A toy robot's left forearm is two shells joined on its lengthwise mid-plane. Design the inner one; 100,000 a year. Datum: the elbow axis at that plane.

Elbow: the upper arm's link is 9.6 wide, with a round eye of 4.8 radius and a tail reaching 9.2 from the axis. It bends forward from 0 to 90 degrees. At 0 the tail's tip lies 32 to 44 degrees forward of straight down; its front flank points at the axis and its back flank is tangent to the eye. Its steel pin ends in a knurl of 2.5 mm, from 5.3 to 8.3 mm inward. A 6 x 1.8 O-ring beside the link must be squeezed to 1.44.

Wrist: the hand's 9.6 mm peg enters from below, 31.5 down. Its 12.7 flange has its underside 28.8 down, and a 10 x 1.8 O-ring lies 25.3 to 27.5 down, in a groove 10.2 across at its floor; it too must be squeezed to 1.44. Above the ring a 12.7 land ends 23.9 down. The hand turns all round.

The outer shell brings a 2.6 x 8 screw, 18.5 down, with its 1.6 mm seat starting 2.5 mm beyond the mid-plane.

With the outer shell it bears 67 N along the arm and 3.05 N m at each end of the elbow's travel.

The pull along the arm hangs on the hand's flange, so the end wall under it is 2.5 mm thick where the rest of the shell is 1.5, or 2.1 round the raised cuff. The wall and its other half make a 9.8 mm hole, and the flange overlaps it by 1.45 mm all round. Above it, a web with a half bore squeezes the wrist ring. The bore flares toward the seam, so closing the shells presses the ring in and doesn't nip it.

At the elbow a boss carries a 6 mm spigot for the ring, with its seat 1.44 mm from the link. The pin's knurl is pressed into a 2.48 mm hole. ABS bears little stretch, so the knurl does the holding.

For the 3.05 N m, two solid blocks meet the link's shank and tail together, which spares the pin.

The screw boss runs 2.5 mm past the seam to meet the outer shell's seat, and 6.4 mm of the screw enters it: 4.3 mm of full thread and a 2.1 mm point. ABS is moulded in one pull, with every feature facing the seam.

The model, in CadQuery:

```python
"""Forearm inner left."""

import math
import cadquery as cq

THIN_WALL = 1.5
DRAFT = 1.0
PLAY = 0.2
LEAD_IN, HALF_BORE_FLARE = 0.3, (0.6, 2)  # the chamfer of a bore or shaft end; how wide and deep a half bore opens toward its seam
RING_BORE = 6
WRIST_RING_BORE = 10
RING_CORD = 1.8
RING_GAP, RING_GROOVE_W, RING_STRETCH, RING_ROOM_D = 0.8 * RING_CORD, 2.2, 0.2, 10.2
PILOT_D = 2.05
BOSS_D = 5.4
LINK_W = 9.6
ELBOW_MOST = 90
ELBOW_TAIL_L = 9.2
ELBOW_TAIL_ANGLES = (32, 44)
ELBOW_PIN_L = 16.6
ELBOW_HOLE_D = 2.48
FOREARM_ROWS = [(-36, 10.4, 9.4), (-29, 12.2, 10.5), (-20, 12.8, 10.9), (-12, 12, 10.9), (-5, 10.4, 10.6), (0.5, 8.6, 10.2), (4.2, 6.6, 9.2), (6.6, 2.8, 7)]
FOREARM_FULLNESS, FOREARM_L, CUFF_Z, CUFF_RISE = 3, 31.5, -21, 0.6
PLUG_Z = -18.5
WRIST_PEG_D = 9.6
WRIST_WALL = 2.5
WRIST_FLANGE_T = 1.3
WRIST_LAND = 1.4
WRIST_GROOVE = WRIST_WALL - FOREARM_L + PLAY + WRIST_FLANGE_T  # the lower side of the wrist ring's groove


def half_section(z, depth, width, fullness):
    """Half an outline across Z: from -depth to depth on the parting plane, bulging to width on the inner side. Fullness 2 is an ellipse, 6 nearly square."""
    lean = min(math.tan(math.radians(1.5 * DRAFT)) * width, 0.3 * depth)
    fine = []
    for k in range(401):
        turn = k * math.pi / 400
        rise = math.sin(turn) ** (2 / fullness) if 0 < k < 400 else 0
        run = -math.copysign(abs(math.cos(turn)) ** (2 / fullness), math.cos(turn))
        fine.append(cq.Vector(-width * rise, (depth - lean * rise) * run, z))
    length = [0]
    for a, b in zip(fine, fine[1:]):
        length.append(length[-1] + (b - a).Length)
    points, i = [fine[0]], 0
    for k in range(1, 18):
        s = length[-1] * k / 18
        while length[i + 1] <= s:
            i += 1
        points.append(fine[i] + (fine[i + 1] - fine[i]) * ((s - length[i]) / (length[i + 1] - length[i])))
    points.append(fine[-1])
    ways = [cq.Vector(-way * width, lean, 0).normalized() * (length[-1] / 18) for way in (1, -1)]
    curve = cq.Edge.makeSpline(points, tangents=ways, parameters=list(range(19)), scale=False)
    return cq.Wire.assembleEdges([curve, cq.Edge.makeLine(fine[-1], fine[0])])


def even(rows, count):
    """Rows at even steps, on curves that pass through the given ones and never overshoot them."""
    steps = [math.hypot(b[0] - a[0], max(abs(v - u) for u, v in zip(a[1:], b[1:]))) for a, b in zip(rows, rows[1:])]
    rates = [[(v - u) / h for u, v in zip(a, b)] for a, b, h in zip(rows, rows[1:], steps)]
    slopes = [rates[0], *([2 * p * q / (p + q) if p * q > 0 else 0 for p, q in zip(a, b)] for a, b in zip(rates, rates[1:])), rates[-1]]
    out = []
    for i in range(count):
        s, k = i * sum(steps) / (count - 1), 0
        while k < len(steps) - 1 and s > steps[k]:
            s, k = s - steps[k], k + 1
        t, h = s / steps[k], steps[k]
        out.append([(1 + 2 * t) * (1 - t) ** 2 * a + t * (1 - t) ** 2 * h * p + t * t * (3 - 2 * t) * b + t * t * (t - 1) * h * q
                    for a, b, p, q in zip(rows[k], rows[k + 1], slopes[k], slopes[k + 1])])
    return out


def half_body(rows, fullness, inset=0.0, count=13):
    """A smooth half body through rows (z, depth, width); with inset, the surface that lies so far inside it."""
    rows, sections = even(rows, count), []
    for k, (z, depth, width) in enumerate(rows):
        before, after = rows[max(k - 1, 0)], rows[min(k + 1, count - 1)]
        deeper, wider = ((b - a) / (after[0] - before[0]) for a, b in zip(before[1:], after[1:]))
        shift = inset * math.sin(math.atan((2 * deeper + wider) / 3))
        depth += deeper * shift - inset * math.hypot(1, deeper)
        width += wider * shift - inset * math.hypot(1, wider)
        sections.append(half_section(z + shift, depth, width, fullness))
    return cq.Workplane(obj=cq.Solid.makeLoft(sections))


def outline(corners, x, inset=0.0, radii=()):
    """A convex polygon of (y, z) corners at x, set in by inset, with one radius for each corner."""
    area = sum(a[0] * b[1] - b[0] * a[1] for a, b in zip(corners, [*corners[1:], corners[0]]))
    points, edges, runs = [cq.Vector(x, y, z) for y, z in corners], [], []
    for before, here, after, r in zip([points[-1], *points], points, [*points[1:], points[0]], radii or [0] * len(corners)):
        u, v = (here - before).normalized(), (after - here).normalized()
        inward = cq.Vector(0, -u.z - v.z, u.y + v.y) * (math.copysign(1, area) / (1 + u.dot(v)))
        here = here + inward * inset
        r = max(r - inset, 0.3) if r else 0
        back = r * math.tan(u.getAngle(v) / 2)
        runs.append((here - u * back, here + v * back, u if r else None))
    for (start, end, way), (following, _, _) in zip(runs, [*runs[1:], runs[0]]):
        if way is not None:
            edges.append(cq.Edge.makeTangentArc(start, way, end))
        edges.append(cq.Edge.makeLine(end, following))
    return cq.Wire.assembleEdges(edges)


def box_corners(u0, u1, v0, v1):
    return [(u0, v0), (u1, v0), (u1, v1), (u0, v1)]


def prism(corners, end, draft, radii=()):
    """An outline drawn along x from the parting plane to end, growing smaller by the draft angle."""
    taper = abs(end) * math.tan(math.radians(draft))
    return cq.Workplane(obj=cq.Solid.makeLoft([outline(corners, 0, 0, radii), outline(corners, end, taper, radii)], True))


def peg(centre, start, end, d, draft=0.0):
    """A round boss or core pin along x, d across at start and smaller by the draft angle at end."""
    base, way, length = cq.Vector(start, *centre), cq.Vector(math.copysign(1, end - start), 0, 0), abs(end - start)
    if not draft:
        return cq.Workplane(obj=cq.Solid.makeCylinder(d / 2, length, base, way))
    return cq.Workplane(obj=cq.Solid.makeCone(d / 2, d / 2 - length * math.tan(math.radians(draft)), length, base, way))


CHEEK_X = LINK_W / 2


def elbow_tail():
    """(y, z) about the elbow: the two corners of the tail's tip, and where its back flank, which is tangent to the eye, meets the shank."""
    r, (back, front) = LINK_W / 2, map(math.radians, ELBOW_TAIL_ANGLES)
    half_turn = (math.pi / 2 + back - math.acos(r / ELBOW_TAIL_L)) / 2
    return [*((-ELBOW_TAIL_L * math.sin(a), -ELBOW_TAIL_L * math.cos(a)) for a in (front, back)), (r, -r * math.tan(half_turn))]


SPIGOT_X = CHEEK_X + PLAY  # the face of the forearm's two bosses, on which the elbow's rings sit


def forearm_form(inset=0.0):
    """The inner half of the left forearm with its cuff; with inset, the room inside it."""
    end = -FOREARM_L + inset * WRIST_WALL / THIN_WALL
    form = half_body(FOREARM_ROWS, FOREARM_FULLNESS, inset).intersect(prism(box_corners(-20, 20, end, 20), -20, DRAFT))
    if not inset:
        cuff = half_body(FOREARM_ROWS, FOREARM_FULLNESS, -CUFF_RISE)
        form = form.union(cuff.intersect(prism(box_corners(-20, 20, end, CUFF_Z), -20, DRAFT)))
    return form


def forearm_slot():
    """The corners of the link's slot; its ends meet the link's shank with the elbow straight and bent."""
    t, bend = LINK_W / 2, math.radians(ELBOW_MOST)
    corner = (t, -t / math.tan(bend / 2))
    return [corner, (t, 40), (-40, 40), (corner[0] - 44 * math.sin(bend), corner[1] + 44 * math.cos(bend))]


def wrist_bearing():
    return cq.Workplane("XY", origin=(0, 0, -80)).circle((WRIST_PEG_D + PLAY) / 2).extrude(80 - FOREARM_L + WRIST_WALL + 1)


def elbow_blocks():
    """The corners of the blocks that the link meets: the front one takes its tail straight and its shank bent, the rear one the other way round"""
    r, bend, (front, *back_flank) = LINK_W / 2 - 0.1, math.radians(ELBOW_MOST), elbow_tail()
    (y0, z0), (y1, z1) = ((y * math.cos(bend) - z * math.sin(bend), y * math.sin(bend) + z * math.cos(bend)) for y, z in back_flank)
    rear = [(y, z0 + (y - y0) * (z1 - z0) / (y1 - y0)) for y in (r, 13)]
    return [[(-r * front[0] / front[1], -r), (-15, -r), (-15, -15 * front[1] / front[0])], [(r, 9), *rear, (13, 9)]]


def wrist_web():
    """The web in which the wrist's ring turns. Its half bore opens toward the seam, so that its edges press the ring in and don't nip it."""
    low, high, bore = WRIST_GROOVE, WRIST_GROOVE + RING_GROOVE_W + WRIST_LAND - LEAD_IN, WRIST_RING_BORE + RING_STRETCH + 2 * RING_GAP
    wider, deep = HALF_BORE_FLARE
    side, tip = math.sqrt(bore * bore / 4 - deep ** 2) - 0.1, bore / 2 + wider
    below = cq.Workplane("XY", origin=(0, 0, low - 1))
    flare = below.polyline([(-deep, side), (0, tip), (deep, side), (deep, -side), (0, -tip), (-deep, -side)]).close().extrude(high - low + 2)
    return (
        prism(box_corners(-15, 15, low, high), -12, -0.6)
        .cut(below.circle(bore / 2).extrude(high - low + 2))
        .cut(flare)
    )


FOREARM_SCREW, FOREARM_SEAM = (0, PLUG_Z), 2.5  # the screw's boss and well meet this far out from the middle


def make_forearm_inner_left():
    inside = forearm_form(THIN_WALL / 2)
    forearm = forearm_form().cut(forearm_form(THIN_WALL)).cut(wrist_bearing())
    for corners, radii in zip(elbow_blocks(), ([0.5, 0, 0], ())):
        forearm = forearm.union(prism(corners, -12, -0.6, radii).intersect(inside))
    forearm = forearm.cut(prism(forearm_slot(), -SPIGOT_X, 0.6))

    # The elbow pin's boss with the seat and spigot of a friction ring, and the web in which the wrist's ring turns
    seat = -(CHEEK_X + RING_GAP)
    r, floor = ELBOW_HOLE_D / 2, ELBOW_PIN_L / 2 + 2 * PLAY
    pin_hole = (
        cq.Workplane("XY")
        .polyline([(-SPIGOT_X, 0), (-SPIGOT_X, r + LEAD_IN), (-SPIGOT_X - LEAD_IN, r), (-floor, r), (-floor, 0)])
        .close()
        .revolve(360, (0, 0), (1, 0))
    )
    forearm = (
        forearm.cut(peg((0, 0), seat, 0, RING_ROOM_D, -0.6))
        .union(peg((0, 0), seat, -12, RING_ROOM_D + 0.6, -DRAFT).intersect(inside))
        .union(peg((0, 0), -SPIGOT_X, seat, RING_BORE))
        .cut(pin_hole)
        .union(wrist_web().intersect(inside))
    )

    # The screw's boss, and the hole in which a tapping screw cuts its thread
    return (
        forearm.union(peg(FOREARM_SCREW, FOREARM_SEAM, -9.9, BOSS_D, -0.6))
        .cut(peg(FOREARM_SCREW, FOREARM_SEAM, -8.6, PILOT_D, 0.6))
    )


result = make_forearm_inner_left()
```
